- Closes the rear of a robot's elbow housing and comes off to reach a motor and its plugs.
- Datum: the elbow axis; x forward, z up, y across.
- Housing: flat joint face at x = −68, 82 mm wide, from z = −5 to 126. M4 threads, 8 mm deep, at y = ±32, z = 116 and y = ±22, z = 25.
- Inside: the motor's end, 34 mm across and centred at z = 97.6, reaches x = −104. Cables bend below it.
- Outside: the elbow folds between two arm cheeks at y = 48 and y = −51, past a web that clears anything within 162.5 mm of the elbow axis.
- No working load, only knocks. Oil mist, and in full view.
- 800 a year.

This is a deep shell that must match a cast housing in shape and paint and survive knocks, so it is cast too: A356 in an iron die, with 1.5° of draft, 1.1° along the top, and a 4 mm wall. It draws straight off the die and needs no core.

The tail reaches x = −120, which clears the motor's end and leaves room below it for its cables. Its upper corner is rounded to 16 mm and so lies 161 mm from the elbow axis, inside the web's limit. At 82 mm wide it passes between the cheeks. At the bottom it follows the housing's slope down to z = −5, where the joint face ends; if it stopped at z = 0, a strip of milled face 5 mm high would show below it. The slope meets the joint face at 37°, so that edge is broken with a file after milling; on the robot the housing backs it.

Through the full depth of the tail, the upper screws would have to be over 40 mm long. Instead a scallop runs in to each one and leaves a 5 mm floor, so an M4 × 12 has 7 mm of thread and a driver has a straight way in. Only the joint face is milled, and four 4.5 mm holes are drilled.

The model, in CadQuery:

```python
"""Elbow cap."""

import math
import cadquery as cq

ELBOW_OFFSET = 60
DRAFT = 1.5
STOCK = 1.5
CLEARANCE = {3: 3.4, 4: 4.5, 5: 5.5, 6: 6.6, 8: 9, 10: 11}
ELBOW_SIDE = [(0, 0, 57), (34, 99, 10), (8, 113, 14), (-96, 109, 16), (-102, 70, 18)]
ELBOW_HALF = 41
ELBOW_EDGE = 8
CAP_X, CAP_WALL, CAP_FLOOR = -68, 4, 5
CAP_SCREWS = [(-32, 116), (32, 116), (-22, 25), (22, 25)]


def inset(circles, by):
    return [(u, v, r - by) for u, v, r in circles]


def outline(workplane, circles):
    """An outline of arcs and tangents."""
    pairs = list(zip(circles, circles[1:] + circles[:1]))
    normals = [math.atan2(b[1] - a[1], b[0] - a[0]) - math.acos((a[2] - b[2]) / math.dist(a[:2], b[:2])) for a, b in pairs]
    point = lambda c, t: (c[0] + c[2] * math.cos(t), c[1] + c[2] * math.sin(t))
    wire = workplane.moveTo(*point(circles[0], normals[-1]))
    for k, (a, b) in enumerate(pairs):
        before, after = normals[k - 1], normals[k]
        turn = (after - before) % math.tau
        wire = wire.threePointArc(point(a, before + turn / 2), point(a, after)).lineTo(*point(b, after))
    return wire.close()


ELBOW_TOP = ELBOW_SIDE[2][1] + ELBOW_SIDE[2][2]
CAP_SIZE = (2 * ELBOW_HALF + 4, ELBOW_TOP + 14)


def elbow_body(wall):
    half = (
        outline(cq.Workplane("XZ"), inset(ELBOW_SIDE, wall))
        .extrude(ELBOW_HALF - wall, taper=DRAFT)
        .faces("<Y").edges().fillet(ELBOW_EDGE - wall)
    )
    return half.union(half.mirror("XZ"))


def elbow_cap_body(wall):
    """The tail of the elbow housing, with a scallop for each screw."""
    face = CAP_X + STOCK
    # this drafts the sides alone; top and bottom keep the housing's own slopes
    sides = (
        cq.Workplane(cq.Plane((face, 0, ELBOW_TOP / 2), (0, 1, 0), (-1, 0, 0)))
        .rect(2 * (ELBOW_HALF - wall - 0.1), 3 * ELBOW_TOP)
        .extrude(face - 2 * CAP_X, taper=DRAFT)
    )
    body = elbow_body(wall).intersect(sides)
    start, end = CAP_X - 50, face + 1 if wall else CAP_X - CAP_FLOOR
    for y, z in CAP_SCREWS:
        away = (y + math.copysign(14, y), z + 14) if z > ELBOW_OFFSET else (y, z - 30)
        scallop = [(y, z, 6.5 + wall), (*away, (16 if z > ELBOW_OFFSET else 6.5) + wall)]
        body = body.cut(outline(cq.Workplane("YZ", origin=(start, 0, 0)), scallop).extrude(end - start, taper=DRAFT))
    return body


cap = elbow_cap_body(0).cut(elbow_cap_body(CAP_WALL))

# joint face
cap = cap.cut(
    cq.Workplane("YZ", origin=(CAP_X, 0, ELBOW_TOP / 2)).rect(*CAP_SIZE).extrude(STOCK + 1)
)

# screw holes
cap = cap.cut(
    cq.Workplane("YZ", origin=(CAP_X, 0, 0))
    .pushPoints(CAP_SCREWS)
    .circle(CLEARANCE[4] / 2)
    .extrude(-CAP_FLOOR)
)

result = cap
```
